Behind a flat aluminium plate that carries two output rectifiers, this piece gives most of their 30 W to the air, which flows lengthwise. The datum is its bearing face on the plate, with heights from the circuit board.

The plate is 4 mm thick and its top is 57 up. The rectifiers' two M3 screws come through it, 18.8 up and 20 apart, and reach 4.2 past the bearing face. Away from the plate, a circuit card stands 25 mm off. On that card a choke ends 7.5 mm in front of the front screw; the plate ends 11 behind the rear one. The edge of a cable tray runs 22 mm from the bearing face, 63 to 65 up. The cover's underside is 69 up. Beyond the plate, the space above its top is free. 50,000 are wanted a year.

Lengthwise air and a constant outline suit an extrusion: 6063-T6, sawn to 36 mm, so that it begins 2.5 mm behind the choke and ends with the plate. It is anodised black, with the threads plugged.

The base is 4.5 thick, so the screws find 4.2 mm of thread, 1.4 diameters. Ten fins 1.6 thick stand at a pitch of 5.5. Their tips are 21 from the bearing face, 4 mm short of the card and 1 mm short of the tray. The gaps on this side are 3.9 wide and 16.5 deep, about 4 to 1, which is easy for a die.

The lowest gap is centred on the screws, 18.8 up, so the tapped holes come out between two fins and the drill never meets one.

The top two fins also run the other way, 34 mm over the plate, and use the free space there. The lower one passes 2.2 mm above the plate's top. The gap between these two arms is 34 deep, nearly 9 to 1, so a heat-sink extruder has to make the die. The whole comb ends 66.4 up, below the cover.

The model, in FreeCAD:

```python
"""Comb heat sink, placed as in the whole module: the bearing face is at x = -19.5, the circuit board's top at z = 6.6."""

import FreeCAD as App
import Part
from FreeCAD import Vector

M3 = 3
PCB = 1.6
BOARD_Z = 5
DECK = BOARD_Z + PCB
FORKED_X = -17.5
FORKED_T = 4
FORKED_Y = (33.5, 89)
COMB_T, COMB_Y, COMB_FIN, COMB_SPAN, COMB_ARM, COMB_PITCH, COMB_FINS = 4.5, (53, FORKED_Y[1]), 1.6, 21, 34, 5.5, 10
DEVICE_HOLE = 18.8
RECTIFIERS_Y = (78, 58)

face_x = FORKED_X - FORKED_T / 2
hole_z = DECK + DEVICE_HOLE
bottom_z = hole_z - (COMB_PITCH + COMB_FIN) / 2
length = COMB_Y[1] - COMB_Y[0]

plate = Part.makeBox(
    COMB_T, length, (COMB_FINS - 1) * COMB_PITCH + COMB_FIN, Vector(face_x - COMB_T, COMB_Y[0], bottom_z)
)
fins = [
    Part.makeBox(COMB_SPAN, length, COMB_FIN, Vector(face_x - COMB_SPAN, COMB_Y[0], bottom_z + i * COMB_PITCH))
    for i in range(COMB_FINS)
]
# these reach over the plate
arms = [
    Part.makeBox(COMB_ARM, length, COMB_FIN, Vector(face_x, COMB_Y[0], bottom_z + (COMB_FINS - i) * COMB_PITCH))
    for i in (1, 2)
]
sink = plate.multiFuse(fins + arms).removeSplitter()
sink = sink.makeFillet(0.6, [e for e in sink.Edges if e.BoundBox.YLength > length / 2])

drills = [
    Part.makeCylinder(M3 / 2, COMB_T, Vector(face_x - COMB_T, y, hole_z), Vector(1, 0, 0))
    for y in RECTIFIERS_Y
]

result = sink.cut(drills)
Part.show(result)
```
